- The part that the palm presses to latch a pressure cooker's lid; it covers the end of a steel lever.
- Zero is the axis of a 3 mm latch wire that lies across the lever's tip. Lengths run toward the pot, heights square to the lever.
- Lever: 20 mm wide and 2.28 mm thick, its top 1.5 mm below zero. Two 4.4 mm holes at 32 and 92 mm. Its end curls up, 15 mm wide, to 4.3 mm above zero and 5.8 mm beyond it.
- The wire is a loop with 33 mm between its legs. It must swing freely and stay in the lever's curl.
- The palm presses with about 140 N, and up to 230 N when the lever is squeezed fully.
- The lever is warm; hands are bare and often wet.
- At most 140 mm long.
- 200,000 a year, fixed for good.

It is a shell over the strip: 127 mm long, 26 mm wide, with 2.4 mm walls. The width passes between the loop's legs.

Glass-filled nylon is stiff enough for the palm, stands the warmth, and can be heat-staked. Two 4 mm studs go through the lever's holes, and their ends are formed into 6.5 mm heads underneath, so no screws are needed. The palm's force does not pass through the studs: two 1.4 mm ribs bear on the strip along most of the grip's length.

The top is low, 3.2 mm above the wire's axis, and swells to 7.2 mm at the tip to clear the curl. Less the 2.4 mm wall, that leaves 0.5 mm above the curl. A swell of 6.8 mm would leave only 0.1 mm, and a bent strip's height varies by more, so some grips would sit on the curl instead of on their ribs. Notches in both side walls fit over the wire. They are 3.4 mm wide at the wire and open to 7 mm below, so the loop can turn but cannot leave the curl.

It is injection moulded, with 1.5° of draft and an open underside. Edges are rounded to 3 mm for the hand.

The model, in FreeCAD:

```python
"""Grip."""

import math

import FreeCAD as App
import Part
from FreeCAD import Vector

DRAFT = 1.5
LEVER_W = 20
LEVER_T = 2.28
LEVER_PLAY = 0.6
HOOK_R = 3.5
WIRE_D = 3
GRIP_ENDS, GRIP_W, GRIP_CORNER, GRIP_EDGE = (-11, 116), 26, 10, 3
GRIP_BOTTOM, GRIP_TOP, GRIP_SWELL, SWELL_L, NOTCH_W, NOTCH_MOUTH = -5.5, 3.2, 7.2, 28, 3.4, 7
GRIP_WALL, RIB_T, RIB_PITCH = 2.4, 1.4, 11
STUD_X = (32, 92)
STUD_D = 4
STUD_HEAD_D = 6.5
STUD_HEAD_H = 1.5


def rectangle(center, length, width):
    """A level rectangular wire around its center."""
    x, y = length / 2, width / 2
    corners = [(-x, -y), (x, -y), (x, y), (-x, y), (-x, -y)]
    return Part.makePolygon([center + Vector(dx, dy, 0) for dx, dy in corners])


def grip_plan(inset, z):
    """The grip's outline at height z, moved inwards by inset."""
    tip, end = GRIP_ENDS[0] + inset, GRIP_ENDS[1] - inset
    y = GRIP_W / 2 - inset
    tip_r = GRIP_CORNER - inset
    end_r = GRIP_EDGE + 0.5 - inset
    up = Vector(0, 0, 1)

    def line(x1, y1, x2, y2):
        return Part.LineSegment(Vector(x1, y1, z), Vector(x2, y2, z)).toShape()

    return Part.Wire([
        line(tip + tip_r, -y, end - end_r, -y),
        Part.makeCircle(end_r, Vector(end - end_r, -y + end_r, z), up, 270, 360),
        line(end, -y + end_r, end, y - end_r),
        Part.makeCircle(end_r, Vector(end - end_r, y - end_r, z), up, 0, 90),
        line(end - end_r, y, tip + tip_r, y),
        Part.makeCircle(tip_r, Vector(tip + tip_r, y - tip_r, z), up, 90, 180),
        line(tip, y - tip_r, tip, -y + tip_r),
        Part.makeCircle(tip_r, Vector(tip + tip_r, -y + tip_r, z), up, 180, 270),
    ])


def grip_form(inset):
    """The grip's outside (0) or the room inside it (GRIP_WALL)."""
    tip, end = GRIP_ENDS
    height = GRIP_SWELL - GRIP_BOTTOM + 1
    lean = height * math.tan(math.radians(DRAFT))
    body = Part.makeLoft(
        [grip_plan(inset, GRIP_BOTTOM), grip_plan(inset + lean, GRIP_BOTTOM + height)],
        True,
        True,
    )

    swell_start = Vector(-HOOK_R, -GRIP_W, GRIP_SWELL - inset)
    swell_end = Vector(SWELL_L, -GRIP_W, GRIP_TOP - inset)
    swell = Part.BSplineCurve()
    swell.interpolate(
        Points=[swell_start, swell_end],
        InitialTangent=Vector(1, 0, 0),
        FinalTangent=Vector(1, 0, 0),
    )
    outline = Part.makePolygon([
        swell_end,
        Vector(end + 1, -GRIP_W, GRIP_TOP - inset),
        Vector(end + 1, -GRIP_W, GRIP_BOTTOM),
        Vector(tip - 1, -GRIP_W, GRIP_BOTTOM),
        Vector(tip - 1, -GRIP_W, GRIP_SWELL - inset),
        swell_start,
    ])
    side = Part.Face(Part.Wire([swell.toShape()] + outline.Edges)).extrude(Vector(0, 2 * GRIP_W, 0))

    def on_rim(edge):
        """Edges around the top, without the smooth seams across the swell."""
        c = edge.CenterOfMass
        seam = abs(c.y) < 0.1 and -HOOK_R - 1 < c.x < SWELL_L + 1
        return c.z > GRIP_TOP - inset - 0.1 and not seam

    form = body.common(side)
    return form.makeFillet(GRIP_EDGE - inset, [e for e in form.Edges if on_rim(e)])


def grip_hollow():
    """The grip's room, with the lever's way in and the notches for the loop."""
    way_h = -WIRE_D / 2 - GRIP_BOTTOM
    spread = 2 * way_h * math.tan(math.radians(DRAFT))
    way_in = Part.makeLoft(
        [
            rectangle(
                Vector(GRIP_ENDS[1], 0, GRIP_BOTTOM),
                4 * GRIP_WALL + spread,
                LEVER_W + LEVER_PLAY + spread,
            ),
            rectangle(
                Vector(GRIP_ENDS[1], 0, GRIP_BOTTOM + way_h),
                4 * GRIP_WALL,
                LEVER_W + LEVER_PLAY,
            ),
        ],
        True,
        True,
    )
    eye_x = NOTCH_W / 2 * math.cos(math.radians(15))
    eye_z = NOTCH_W / 2 * math.sin(math.radians(15))
    y = -GRIP_W / 2 - 1
    eye = Part.Arc(Vector(eye_x, y, eye_z), Vector(0, y, NOTCH_W / 2), Vector(-eye_x, y, eye_z))
    mouth = Part.makePolygon([
        Vector(-eye_x, y, eye_z),
        Vector(-NOTCH_MOUTH / 2, y, GRIP_BOTTOM),
        Vector(NOTCH_MOUTH / 2, y, GRIP_BOTTOM),
        Vector(eye_x, y, eye_z),
    ])
    notches = Part.Face(Part.Wire([eye.toShape()] + mouth.Edges)).extrude(Vector(0, -2 * y, 0))
    return grip_form(GRIP_WALL).fuse(way_in).fuse(notches)


staked = True

ceiling, under = GRIP_TOP - GRIP_WALL / 2, -WIRE_D / 2 - LEVER_T
rib_end = GRIP_ENDS[1] - GRIP_WALL / 2

# ribs bear on the lever; drawn at the ceiling, they narrow downwards
rib_h = ceiling + WIRE_D / 2
rib_spread = 2 * rib_h * math.tan(math.radians(1))
rib_x = (SWELL_L + rib_end) / 2
ribs = [
    Part.makeLoft(
        [
            rectangle(Vector(rib_x, y, ceiling - rib_h), rib_end - SWELL_L, RIB_T),
            rectangle(
                Vector(rib_x, y, ceiling),
                rib_end - SWELL_L + rib_spread,
                RIB_T + rib_spread,
            ),
        ],
        True,
        True,
    )
    for y in (-RIB_PITCH / 2, RIB_PITCH / 2)
]

studs = [Part.makeCylinder(STUD_D / 2, ceiling - under, Vector(x, 0, under)) for x in STUD_X]
if staked:
    head_d, head_h = STUD_HEAD_D, STUD_HEAD_H
else:
    head_d, head_h = STUD_D, STUD_HEAD_H * (STUD_HEAD_D / STUD_D) ** 2
heads = [Part.makeCylinder(head_d / 2, head_h, Vector(x, 0, under - head_h)) for x in STUD_X]

result = grip_form(0).cut(grip_hollow()).multiFuse(ribs + studs + heads).removeSplitter()
Part.show(result)
```
